Between a steel floor sheet and the clear plastic deck of a flask holder, this part keeps the deck from bending when flasks are pushed in or pulled out. From the floor's top face an M3 stud rises 7 mm. The deck's underside lies 19.5 mm above the floor; from above, an M3 screw passes through the deck and reaches 5.8 mm below it. The nearest flask ring comes within 7 mm of the stud's axis under the deck. Pulling out one tight flask takes up to 82 N, which may all fall on one place. Spilt medium and 70% ethanol reach the part, and it stays in view. 6,000 a year are needed.

The post must push and pull, so it is threaded at both ends and spans the full 19.5 mm gap. A 6 mm diameter leaves 1.5 mm of wall round an M3 thread and 4 mm to the nearest ring. At the threads the section is 0.785 x (36 - 9) = 21 mm², so 82 N gives only 4 MPa.

Each thread is 8 mm deep: 1 mm more than the stud needs and 2.2 mm more than the screw. Both therefore stop on the faces of floor and deck and not in the thread. A 2.5 mm hole runs right through, so a single drilling serves both taps and leaves no blind end to hold chips.

I turn it from 303 stainless bar, which cuts freely and needs no coating against medium and ethanol.

The part in CadQuery (millimetres):

```python
"""Post."""

import cadquery as cq

DECK_H = 21.2
DECK_T = 1.7
POST_D = 6
POST_H = DECK_H - DECK_T
POST_THREAD = 8

post = (
    cq.Workplane("XY")
    .circle(POST_D / 2)
    .extrude(POST_H)
    .cut(cq.Workplane("XY").circle(2.5 / 2).extrude(POST_H))
    .cut(cq.Workplane("XY").circle(3 / 2).extrude(POST_THREAD))
    .cut(
        cq.Workplane("XY", origin=(0, 0, POST_H - POST_THREAD))
        .circle(3 / 2)
        .extrude(POST_THREAD)
    )
)

result = post
```
